Inside the balanced arm of a surgical lamp, a coil spring 32.5 mm outside and 19.5 mm inside pushes with up to 2.6 kN against a fixed stop, which is this part. A steel rod, 18 mm across, runs through the spring and slides 43 mm through the stop as the arm moves; a 34 mm nut on the rod meets the stop's other face at the top of the travel. The arm is an aluminium box tube with 2 mm walls, 36 mm wide inside and central on the rod. Its top wall is 18 mm above the rod's axis, and a moving link below comes within 18.4 mm of that axis. The stop must go in from the tube's end; 1,000 a year are wanted.

The rod's surroundings leave a square of about 36 mm, so the seat is a 35 mm square block with 2 mm corners. It slides down the tube with 0.5 mm to the top and side walls and stays 0.9 mm clear of the link. The whole end of the spring bears on it.

It is sawn from brass bar, 16 mm long, because the steel rod rubs in it. The rod's hole is 18.25 mm.

Two 5 mm pins hold it, right across block and tube, 13 mm above and below the rod's axis. That leaves 1.4 mm between pin and rod hole. The four pin ends share 2.6 kN, which is 33 MPa of shear in the pins and 2,600 / (4 × 5 × 2) = 65 MPa of pressure on the aluminium walls. The pin holes are reamed 0.03 mm under size, so the pins stay put.

The model, in CadQuery:

```python
"""Spring seat."""

import cadquery as cq

DOWEL_TIGHT = 0.03  # a dowel's hole is reamed so much under size
ROD_D = 18
BLOCK_W, BLOCK_R = 35, 2  # the square bar of the spring seat
SEAT_L, SEAT_PIN_Z, SEAT_PIN_D = 16, 13, 5

SEAT_PINS = [(SEAT_L / 2, z) for z in (-SEAT_PIN_Z, SEAT_PIN_Z)]

pin_holes = (
    cq.Workplane("XZ")
    .pushPoints(SEAT_PINS)
    .circle((SEAT_PIN_D - DOWEL_TIGHT) / 2)
    .extrude(BLOCK_W / 2 + 1, both=True)
)

result = (
    cq.Workplane("YZ")
    .rect(BLOCK_W, BLOCK_W)
    .extrude(SEAT_L)
    .edges("|X")
    .fillet(BLOCK_R)
    .faces(">X")
    .workplane(origin=(0, 0, 0))
    .hole(ROD_D + 0.25)
    .cut(pin_holes)
)
```
